- Covers the left side of a robot's torso round the shoulder.
- Datum: x from the centre plane, y backward from the wheel axis, z from the floor. Shoulder axis at y = 10, z = 482.
- Fills the gap between the waist cover (z = 338) and the head covers (z = 622). The body's side lies at x = 184; its front corner runs from (146, -166) to (184, -136).
- Metal frame at x = 100, with M4 threads 47 mm up or down and fore or aft of the shoulder axis.
- Shoulder drive: fixed ring, 90 mm diameter. The shoulder turning on it sweeps a 77 mm radius, from x = 129 outward.
- A decorative ring is glued round the shoulder on a cone, 174 mm diameter at x = 156, 244 mm at x = 178.
- A 160 x 19 mm lamp lens goes upright into the front corner.
- Only knocks; indoors. 30 a year.

The shoulder turns partly inside the body's outline, so the panel is a skin with a deep dish in it. For 30 a year I print it in resin, which forms the dish and its screw tubes without a mould.

The 2.4 mm skin follows the body's facets. The dish's floor lies at x = 128, 1 mm inside the turning shoulder, and its wall has a radius of 102 mm, 25 mm outside the sweep. From x = 165 it opens as a cone to 122 mm radius, which is the seat for the decorative ring. A 93 mm hole in the floor leaves 1.5 mm round the drive's ring.

Four tubes run from the floor back to the frame. They sit 66 mm from the axis, between hole and wall, so the screws are reached through the dish before the shoulder is hung and are hidden afterwards. The lamp's opening is 0.4 mm larger than its lens.

The wall stands that far out so that the dish can't crush a finger. The shoulder isn't round: as it turns, its corners narrow the gap to the wall from about 45 mm to 25 mm, and the drive's peak of 120 N m puts some 1500 N behind them at 77 mm radius. A finger needs 25 mm; a wall at 87 mm radius, where the ring's cone begins, would leave it 10 mm. I ask the decorative ring's designer to start the ring at the new wall, at 204 mm diameter instead of 174 mm, on the same cone. Otherwise its inner 15 mm would overhang the dish and close the gap to 10 mm again.

CAD program (OpenSCAD, mm):

```openscad
// Left side panel.

$fn = 96;

SHOULDER_Y = 10;
SHOULDER_Z = 482;
PITCH_X = 130;
CLEAR_4 = 4.5;
WELL_4 = 8.6;  // room in a shell for a button head on its spring washer
LARGE_FLANGE = 90;
SEAT_AT = 30;
WALL = 2.4;
EDGE = 4;
SEAM = 0.3;
SIDE_X = 184;
DECK_Z = 256;
WAIST_Z = 338;
TOP_Z = 627;
// Left half of the trunk's outline, at the waist and above, and at the deck
TRUNK = [[0, -166], [146, -166], [SIDE_X, -136], [SIDE_X, 148], [160, 166], [0, 166]];
TRUNK_DECK = [[0, -152], [110, -152], [148, -122], [148, 128], [124, 146], [0, 146]];
RECESS_R = 122;
RECESS_INNER_R = 102;  // leaves a finger 25 mm beside the shoulder's corners
RECESS_STEP_X = 165.4;  // where this wall meets the decorative ring's cone
RECESS_FLOOR_X = 128;
STRIP_L = 160;
STRIP_W = 19;
FRAME_X = PITCH_X - SEAT_AT;
PANEL_WELLS = [for (y = [-47, 47], z = [-47, 47]) [SHOULDER_Y + y, SHOULDER_Z + z]];
SIDES = [0 : len(TRUNK) - 1];
eps = 0.01;

// Outward normal of the trunk's side i, seen from above
function normal(i) =
    let (d = TRUNK[(i + 1) % len(TRUNK)] - TRUNK[i])
    [d.y, -d.x] / norm(d);

// Angle by which side i leans inward below the waist
function lean(i) = atan((TRUNK[i] - TRUNK_DECK[i]) * normal(i) / (WAIST_Z - DECK_Z));

// Height at which side i starts to lean, on a body that lies inset from the trunk's faces
function bend(i, inset) = WAIST_Z + inset * tan(lean(i) / 2);

function top_bend(inset) = max([for (i = SIDES) bend(i, inset)]);

// The trunk's outline with each side moved inward by its own inset
function section(insets) = [
    for (i = SIDES)
        let (
            j = (i + len(TRUNK) - 1) % len(TRUNK),
            m = normal(j),
            n = normal(i),
            a = insets[j],
            b = insets[i]
        )
        TRUNK[i] + [b * m.y - a * n.y, a * n.x - b * m.x] / (m.x * n.y - m.y * n.x)
];

// Outside of the trunk at height z, where the waist's edge is rounded
module body_section(z) {
    offset(r = EDGE)
        offset(delta = -EDGE)
            polygon(section([
                for (i = SIDES)
                    let (d = max(0, bend(i, EDGE) - z))
                    EDGE - sqrt(EDGE * EDGE - d * d)
            ]));
}

// Inside of the trunk's wall at height z
module room_section(z) {
    polygon(section([for (i = SIDES) WALL + max(0, bend(i, WALL) - z) * tan(lean(i))]));
}

// The trunk with rounded edges, from the waist up
module trunk_body() {
    start = top_bend(EDGE);
    hull() {
        for (z = [WAIST_Z, WAIST_Z + SEAM])
            translate([0, 0, z])
                linear_extrude(eps)
                    body_section(z);
        translate([0, 0, start])
            linear_extrude(TOP_Z - start)
                body_section(start);
    }
}

// The room inside the trunk's wall, from the waist up
module trunk_room() {
    start = top_bend(WALL);
    hull() {
        for (z = [WAIST_Z, WAIST_Z + SEAM])
            translate([0, 0, z])
                linear_extrude(eps)
                    room_section(z);
        translate([0, 0, start])
            linear_extrude(TOP_Z - WALL - start)
                room_section(start);
    }
}

// A block between pairs of coordinates
module box(x, y, z) {
    translate([x[0], y[0], z[0]])
        cube([x[1] - x[0], y[1] - y[0], z[1] - z[0]]);
}

// Round bosses, or holes, that run outward from x
module posts(x, spots, d, length) {
    for (p = spots)
        translate([x, p[0], p[1]])
            rotate([0, 90, 0])
                cylinder(d = d, h = length);
}

// Revolves a half section (radius, x) about the shoulder's axis
module turned(profile) {
    translate([0, SHOULDER_Y, SHOULDER_Z])
        rotate([90, 0, 90])
            rotate_extrude($fn = 192)
                polygon(profile);
}

function recess_profile(wall = 0) =
    let (end_x = SIDE_X + (wall > 0 ? -1 : 1))
    [
        [0, RECESS_FLOOR_X - wall],
        [RECESS_INNER_R + wall, RECESS_FLOOR_X - wall],
        [RECESS_INNER_R + wall, RECESS_STEP_X - wall / 2],
        [RECESS_R + wall, SIDE_X - 6 - wall / 2],
        [RECESS_R + wall, end_x],
        [0, end_x]
    ];

// Upright slot for the light strip, through the slanted front facet
module strip_slot() {
    a = TRUNK[1];
    b = TRUNK[2];
    w = STRIP_W + 0.4;
    l = STRIP_L + 0.4;
    translate([(a.x + b.x) / 2, (a.y + b.y) / 2, 482])
        rotate([90, 0, atan2(b.y - a.y, b.x - a.x)])
            translate([-5, 0, -4])
                linear_extrude(5)
                    hull()
                        for (s = [-1, 1])
                            translate([0, s * (l - w) / 2])
                                circle(d = w);
}

module left_side_panel() {
    well_length = RECESS_FLOOR_X - FRAME_X - 1;
    difference() {
        union() {
            difference() {
                intersection() {
                    trunk_body();
                    box([134, 200], [-170, 170], [WAIST_Z + SEAM, 622]);
                }
                trunk_room();
            }
            turned(recess_profile(WALL));
            // Tubular screw wells that stand on the frame
            posts(FRAME_X, PANEL_WELLS, 13, well_length, $fn = 48);
        }
        turned(recess_profile());
        posts(0, [[SHOULDER_Y, SHOULDER_Z]], LARGE_FLANGE + 3, PITCH_X, $fn = 144);
        posts(FRAME_X - eps, PANEL_WELLS, CLEAR_4, 3 + 2 * eps, $fn = 48);
        posts(FRAME_X + 3, PANEL_WELLS, WELL_4, well_length + 5, $fn = 48);
        strip_slot();
    }
}

left_side_panel();
```
